We need the piece that carries a disc brush's gear motor at the end of its swinging arm. The datum is where the motor's axis meets its mounting face; the shaft points down.

- Motor: stands on top, 40 mm pilot, four M6 threads on an 84 mm circle at 45° to the arm.
- Arm: a steel channel 59.7 mm wide that starts 88 mm from the axis. Its underside falls away from the motor face's plane by 4°, from a line 82 mm from the axis. This tilts the broom.
- Cover: four M4 standoffs on top, 60 mm to each side and 30 mm ahead and behind. Its inner wall has a radius of 78 mm, and is 68 mm wide along the arm.
- Below: a hub turns 12.9 mm under the motor face.

The broom's edge, 250 mm beyond the axis, can be pushed up with 145 N. Allow four times that for kerbs. 200 a year, outdoors.

The load bends the plate where it leaves the arm: 145 N × 338 mm = 49 N m, or 196 N m with the allowance for kerbs. At 59.7 mm width, 7.94 mm of S355 yields at 627 mm³ × 355 MPa = 223 N m. The next thinner plate, 6.35 mm, would yield at 142 N m. The hub below still has 5 mm of clearance.

One laser-cut piece does both jobs. A round head of 150 mm carries the motor and clears the cover's wall by 3 mm. A tongue as wide as the arm runs 102 mm under the channel, for welding. A single 4° bend between them sets the broom's tilt, with an inner radius of two thicknesses.

The 40.3 mm opening centres the motor's pilot. The 6.6 and 4.5 mm holes let the screws in from below, where they can be reached with the cover on, once the broom is off. For the motor's screws the hub comes off too: its 80 mm flange overlaps their heads by 3 mm.

CAD program (CadQuery, mm):

```python
"""Motor plate. Carries a disc's motor; its tongue is welded under the arm, and one bend sets the broom's tilt.
The origin is on the motor's axis, 182.94 mm under the brief's datum; z points up, and y toward the arm."""

import math
import cadquery as cq

WALL = 3  # of the cover
DISC_TILT = 4
TILT_Y = 82
POD_D = 160
POD_Z = 175
ARM_GAP = 53.6
ARM_TONGUE = 190
POD_BOSSES = [(x, y) for x in (-60, 60) for y in (-30, 30)]
DISC_MOTOR_PCD = 84
DISC_PILOT = 40
GAUGE = 3.04
STOUT = 7.94
ARM_OUT = ARM_GAP / 2 + GAUGE

neck = POD_D / 2 - 2
tilt = math.radians(DISC_TILT)
inner, outer = 2 * STOUT, 3 * STOUT  # radii of the bend


def around(radius, angle):
    """A (y, z) point on the bend, at an angle from its start."""
    return (
        TILT_Y - inner * math.tan(tilt / 2) + radius * math.sin(angle),
        POD_Z - inner + radius * math.cos(angle),
    )


plate = (
    cq.Workplane("XY", origin=(0, 0, POD_Z))
    .circle(POD_D / 2 - WALL - 2)
    .extrude(STOUT)
    .moveTo(0, neck / 2)
    .rect(2 * ARM_OUT, neck)
    .extrude(STOUT)
    .edges("|Z")
    .edges(cq.selectors.BoxSelector(
        (-ARM_OUT - 1, POD_D / 4, POD_Z), (ARM_OUT + 1, neck - 1, POD_Z + STOUT)
    ))
    .fillet(10)
    .faces("<Z")
    .workplane(origin=(0, 0, POD_Z))
    .hole(DISC_PILOT + 0.3)
    .polarArray(DISC_MOTOR_PCD / 2, 45, 360, 4)
    .hole(6.6)
    .pushPoints(POD_BOSSES)
    .hole(4.5)
)

length = ARM_TONGUE - TILT_Y
tip = (TILT_Y + length * math.cos(tilt), POD_Z - length * math.sin(tilt))
tongue = (
    cq.Workplane("YZ")
    .moveTo(neck, POD_Z)
    .lineTo(*around(inner, 0))
    .threePointArc(around(inner, tilt / 2), around(inner, tilt))
    .lineTo(*tip)
    .lineTo(tip[0] + STOUT * math.sin(tilt), tip[1] + STOUT * math.cos(tilt))
    .lineTo(*around(outer, tilt))
    .threePointArc(around(outer, tilt / 2), around(outer, 0))
    .lineTo(neck, POD_Z + STOUT)
    .close()
    .extrude(ARM_OUT, both=True)
)

result = plate.union(tongue)
```
